On top of a flail head a small hydraulic cylinder opens and shuts the front flap. Its fixed end needs a pair of ears on the head's deck, which is 4 mm steel sheet; you are designing the ear.

Datum is the point on the deck right under the cylinder's pin. The pin is 16 mm across, lies 50 above the deck and runs crosswise. The cylinder's eye is 24 wide and 38 across, and the ears stand to either side of it with their middles 17 from the centre. The pin is locked to the eye, so it turns in the ears by a few degrees with each stroke.

The cylinder pushes 3.2 kN at most, nearly level with the deck. Chaff and water everywhere. 300 ears a year.

Each ear takes half the push, 1.6 kN, at 50 above the deck: 80 N m at its foot. The ear itself finds that easy; the 4 mm deck under it is the weaker part. So the foot is 84 long, which spreads the moment into about 70 N per millimetre of foot at its ends. The sides taper to a rounded top 22 above the pin.

It is laser-cut from 8 mm S355, flat, and welded on. With 8 mm plate the two ears leave 26 between them, so the 24 mm eye has 1 on each side.

The pin turns straight in the steel, in a 16.1 mm hole. The pressure is only 1600 / (16 × 8) = 12.5 MPa and the movement small, so a bush is not worth its cost. About 13 mm of metal is left beside the hole.

The model, in build123d:

```python
"""Deck lug, drawn where the machine's coordinates put it: x forward, z up from the ground. The brief's datum is at (1000, 0, 430).
The plate's middle lies on y = 0; each ear is then moved 17 to its side."""

import math
from build123d import *

MOUNT_Z = (225, 430)
RIB_T = 8
FLAP_RAM_BASE = (1000, 480)
FLAP_RAM = dict(bore=32, rod=20, stroke=130, closed=330, pin=16, eye=24)


def polygon(points, radii):
    """A flat face through the points, each corner rounded by its radius."""
    corners = []
    for k, (p, r) in enumerate(zip(points, radii)):
        u, v = (points[k - 1] - p).normalized(), (points[(k + 1) % len(points)] - p).normalized()
        half = math.radians(u.get_angle(v)) / 2
        corners.append((p + u * r / math.tan(half), p + (u + v).normalized() * (r / math.sin(half) - r), p + v * r / math.tan(half)) if r else (p,))
    edges = []
    for corner, following in zip(corners, corners[1:] + corners[:1]):
        edges += [Edge.make_three_point_arc(*corner)] if len(corner) > 1 else []
        edges.append(Edge.make_line(corner[-1], following[0]))
    return Face(Wire(edges))


def profile(corners):
    """A face from corners (x, y) or (x, y, radius)."""
    face = polygon([Vector(c[0], c[1]) for c in corners], [c[2] if len(c) > 2 else 0 for c in corners])
    return face if face.normal_at().Z > 0 else -face


def outline(*corners, mode=Mode.ADD):
    add(profile(corners), mode=mode)


def holes(d, *places):
    with Locations(*places):
        Circle(d / 2, mode=Mode.SUBTRACT)


DECK_Z = MOUNT_Z[1]

x, z = FLAP_RAM_BASE
with BuildPart() as lug:
    with BuildSketch(Plane.XZ):
        outline((x - 42, DECK_Z), (x + 42, DECK_Z), (x + 14, z + 22, 16), (x - 14, z + 22, 16))
        holes(FLAP_RAM["pin"] + 0.1, FLAP_RAM_BASE)
    extrude(amount=RIB_T / 2, both=True)

result = lug.part
```
